A narrow control door, 788 high and about 3 kg, hangs in an opening of a sheet-metal cover and turns by 96° on two pivots, one below and one above it; this part holds a pivot, and 80 are needed a year. With the pivot's axis as datum, the back of the 2 mm cover lies 7 in front, the opening's upper and lower edges are 2 from the door's, and the part's face must be 1 from the door's edge. The pivot is a shoulder screw with an M5 thread 6 long, the lower one bears the door's 30 N, and nothing may show on the cover's front.

Hidden behind the cover, the lug only has to carry a thread 7 behind a thin sheet. I cut it by laser from 304 plate, 24 x 14 and 5 thick, tap it M5 through the middle, and weld its long edge to the back of the cover.

Five millimetres give the pivot screw six turns. The lug's face stands 1 into the opening, so 4 of its 5 meet the sheet.

The weld doesn't fuse that whole strip: it is a fillet of 2 along the edge away from the door, 22 long between the lug's rounded corners and 1.4 thick at its throat. There the door's weight gives 30 × 7 / (22 × 1.4² / 6) = 29 MPa, and 304 yields at about 200. The weld's heat tints the cover's front, which is brushed clean afterwards. The length of 24 spreads the load along the sheet's edge.

With the hole in the centre, 7 from either long edge, the lug has no left or right and no top or bottom, and it cannot be welded on the wrong way round.

The model, in FreeCAD:

```python
"""Switch door lug."""

import FreeCAD as App
import Part
from FreeCAD import Vector

SHEET = 2  # the cover's thickness
LUG = 5
SWITCH_PIVOT_BACK = 9


def bore(shape, d, low, high):
    return shape.cut(Part.makeCylinder(d / 2, high - low, Vector(0, 0, low)))


def pad(width, height, corner, low, high):
    box = Part.makeBox(width, height, high - low, Vector(-width / 2, -height / 2, low))
    uprights = [e for e in box.Edges if e.BoundBox.ZLength > (high - low) / 2]
    return box.makeFillet(corner, uprights)


lug = pad(24, 2 * (SWITCH_PIVOT_BACK - SHEET), 1, -LUG, 0)
lug = bore(lug, 5, -LUG, 0)

result = lug
Part.show(result)
```
